Under a robot's inner arm a post with a urethane sleeve ends the shoulder's swing against fixed steel posts.
- Datum: the arm's underside; depths count down from it, heights up into the arm.
- Bore in the arm: 30 mm wide, 48.3 high, with a groove for a DIN 472 circlip at height 22.8 to 24.1.
- Sleeve: bore 12.5, outside 27, length 14 mm, from the underside down. It must not slip off.
- The fixed posts' tops are at depth 4.5; below their rounded edges they bear from depth 6. The base's roof is at depth 17. In front it reaches 56 mm out from the shoulder's axis, elsewhere at least as far; the middle of the arm's bore is 70 mm from that axis.
- In normal bumps: 800 N, without lasting bend.
- In a runaway: 62 J beyond what the sleeve takes, within about 12 mm of travel, with no more than 10 kN on the castings.
- Replaceable from below. 600 a year.

Sixty-two joules in 12 mm means about 5 kN held evenly over the travel. A bending steel bar comes close to that; a spring or more rubber doesn't fit.

The post is turned from hot-rolled S355. A 30 × 24 mm spigot sits at the far end of the bore on the circlip, and below it a 13 mm shank stands free, with an R3 root. The hinge lies 27 mm above the point of contact. At 470 MPa it carries 470 × 366 mm³ = 172 N m. The post meets the mouth of the bore at about 0.37 rad, after 10 mm of travel, with 64 J taken. A 12 mm shank would carry 135 N m and take only 50 J by then, 12 J too few. The 64 J count on the steel hardening from yield to its tensile strength, so the post needs a crash test and each lot a bend test.

Steel of 630 MPa, the top of the grade, would pass on 630 × 366 / 27 = 8.5 kN, still within the 10 kN.

In a bump the lever is 35 mm at most: 800 × 35 / 216 = 130 MPa, well below yield.

The sleeve stretches over a 14.4 mm lip onto a 13 mm core. The tip ends at 15 mm depth, 2 mm off the roof. No thread or socket is needed.

With the arm on the robot, a fully round spigot wouldn't come out: it would reach to 70 - 15 = 55 mm from the shoulder's axis and catch on the base's roof by 1 mm, with 7 mm still in the bore. So two opposite flats are milled on it, 2 mm deep over its whole length. With the arm straight ahead, one of them turned to the base, and a bent tip pointing sideways or away from it, the post clears the roof by 1 mm, which allows for the rough casting and its paint. The new post goes in with a flat turned to the base too, so that its round sides take the blow.

The part in build123d (millimetres):

```python
"""Buffer post. The underside of the arm (the first link) is z = 0, and z counts down: the spigot, up in the arm, lies at negative z."""

from types import SimpleNamespace as Sizes
from build123d import *

LEAD_IN = 0.5  # chamfer of bores and spigots
PILOT_PLAY = 0.04
BUFFER_POST = Sizes(core=13, head=14.4, h=15, edge=0.5, sleeve=27)
BUFFER_SHANK = Sizes(d=13, length=24, root=3, cone=3)  # stands free in the link's bore; radius at its root, length of the cone behind the sleeve's collar
BUFFER_SEAT = Sizes(d=30, spigot=24, end_play=0.3, pillar=46)  # that bore holds the post's oiled spigot at its far end, in a pillar from floor to roof
BUFFER_ROOT = BUFFER_SHANK.length + BUFFER_SEAT.spigot
BUFFER_FLATS = 26  # across the spigot's two flats, which let it out past the base's roof
STOP_LIP = 1
UP = (Align.CENTER, Align.CENTER, Align.MIN)


def boss(d, z0, z1, at=((0, 0),), mode=Mode.ADD):
    with Locations(*[(x, y, z0) for x, y in at]):
        Cylinder(d / 2, z1 - z0, align=UP, mode=mode)


def outline(points, plane=Plane.XY, radius=0):
    with BuildSketch(plane) as sketch:
        with BuildLine():
            Polyline(*points, close=True)
        make_face()
        if radius:
            fillet(sketch.vertices(), radius)
    return sketch.sketch


def turned(points, mode=Mode.ADD):
    """Revolves the half section (radius, z) about z."""
    revolve(outline(points, Plane.XZ), Axis.Z, mode=mode)


post, shank = BUFFER_POST, BUFFER_SHANK
with BuildPart() as buffer:
    boss(BUFFER_SEAT.d - PILOT_PLAY, -BUFFER_ROOT, -shank.length)
    chamfer(buffer.edges().filter_by(GeomType.CIRCLE), LEAD_IN)
    turned([(0, -shank.length), (shank.d / 2, -shank.length), (shank.d / 2, -STOP_LIP - shank.cone), (post.head / 2, -STOP_LIP), (post.head / 2, 0), (0, 0)])
    fillet(buffer.edges().filter_by(GeomType.CIRCLE).group_by(SortBy.RADIUS)[0].sort_by(Axis.Z)[0], shank.root)
    boss(post.core, 0, post.h)
    boss(post.head, post.h - STOP_LIP, post.h)
    fillet(buffer.edges().group_by(Axis.Z)[-1], post.edge)
    Box(BUFFER_FLATS, 2 * BUFFER_SEAT.d, 3 * BUFFER_ROOT, mode=Mode.INTERSECT)  # only the spigot is wide enough to be cut

result = buffer.part
```
